Users of a laboratory pH meter press its seven keys through one continuous skin, often in gloves, and read the display through the same skin's opening. Positions are in mm from the middle of the skin's front edge, with y up the slope.
- Lie in a recess of 118.4 x 164.4 mm, 0.35 mm deep, on a face sloping at 12.7°.
- Cover a 90 x 52 mm key board that lies flush with the recess's floor, centred on (0, 53).
- Work dome switches that stand 0.6 mm above the board, travel 0.2 mm and click at 2.6 N. They are at (±41, 74.5), (-19, 60), (-19, 35), (2, 47.5), (18, 63.5) and (18, 31.5).
- Leave 97 x 56 mm of the display's window clear. The window is 103 x 62 mm, flush with the recess's floor and centred on (0, 116.5).
- Keep spills and 70% ethanol out of the board.
- Yearly need: 3,000.

Seven switches with only 0.2 mm of travel need a skin that reaches them without resting on them. I form it from 0.28 mm PET sheet, which bends under a finger, then trim it and cut the display opening.

Each key is a raised pillow, hollow to 0.65 mm. Over a 0.6 mm switch that leaves 0.05 mm, so the switch is not held down and hardly any of the stroke is lost. The pillows are 13 to 18 mm across and at least 7 mm apart, for gloved fingers. Their sides slope by 35° from the upright. Narrow raised necks join some of the keys.

The sheet measures 118 x 164 mm, 0.2 mm a side smaller than its recess, and its face lies 0.07 mm below the rim. It runs more than 13 mm past the key board on either side and overlaps the window's edge by 3 mm all round. Bonded there, it leaves a spill no open joint to the board.

The part in OpenSCAD (millimetres):

```openscad
// Meter foil.

$fn = 96;

FOIL_T = 0.28;
EMBOSS = 0.65;
FOIL_R = 1.5;
METER_FOIL = [118, 164];

// x, y, diameter
USER = [-41, 74.5, 13.5];
POWER = [41, 74.5, 13.5];
UP = [-19, 60, 16];
DOWN = [-19, 35, 16];
MODE = [2, 47.5, 13];
ESCAPE = [18, 63.5, 18];
ENTER = [18, 31.5, 18];
METER_KEYS = [USER, POWER, UP, DOWN, MODE, ESCAPE, ENTER];

KEY_NECKS = [[UP, DOWN], [MODE, ESCAPE], [MODE, ENTER]];
NECK_W = 3.5;
NECK_R = 2;          // fillet between neck and key
SLOPE = tan(35);     // inward run of the embossed flanks per height

VIEW = [97, 56];
VIEW_Y = 116.5;

eps = 0.01;

module rounded_rectangle(size, radius) {
    offset(r = radius)
        square([size.x - 2 * radius, size.y - 2 * radius], center = true);
}

// A cone from z0 to z1 that has radius r at z = 0 and narrows by slope.
module flank(r, z0, z1, slope) {
    translate([0, 0, z0])
        cylinder(h = z1 - z0, r1 = r - z0 * slope, r2 = r - z1 * slope);
}

// The bridge between two keys, with its flanks and fillets hollowed out of a block.
module neck(a, b) {
    dx = b.x - a.x;
    dy = b.y - a.y;
    length = norm([dx, dy]);
    side = NECK_W / 2 + NECK_R;
    // fillet centres along the neck
    start = sqrt(pow(a[2] / 2 + NECK_R, 2) - pow(side, 2));
    end = length - sqrt(pow(b[2] / 2 + NECK_R, 2) - pow(side, 2));

    translate([a.x, a.y, 0])
        rotate([0, 0, atan2(dy, dx)])
            difference() {
                translate([0, 0, -eps])
                    linear_extrude(height = EMBOSS + eps)
                        polygon([[0, 0], [start, -side], [end, -side],
                                 [length, 0], [end, side], [start, side]]);
                for (y = [-side, side])
                    hull()
                        for (x = [start, end])
                            translate([x, y, 0])
                                flank(NECK_R, -2 * eps, EMBOSS + eps, -SLOPE);
            }
}

// The embossed keys of a foil, standing on z = base and rooted eps below it.
module pillows(keys, necks, base) {
    translate([0, 0, base]) {
        for (key = keys)
            translate([key.x, key.y, 0])
                flank(key[2] / 2, -eps, EMBOSS, SLOPE);
        for (ends = necks)
            neck(ends[0], ends[1]);
    }
}

module foil(size, keys, necks = []) {
    difference() {
        union() {
            translate([0, size.y / 2, 0])
                linear_extrude(height = FOIL_T)
                    rounded_rectangle(size, FOIL_R);
            pillows(keys, necks, FOIL_T);
        }
        pillows(keys, necks, 0);
    }
}

difference() {
    foil(METER_FOIL, METER_KEYS, KEY_NECKS);
    translate([0, VIEW_Y, -eps])
        linear_extrude(height = FOIL_T + 2 * eps)
            rounded_rectangle(VIEW, FOIL_R);
}
```
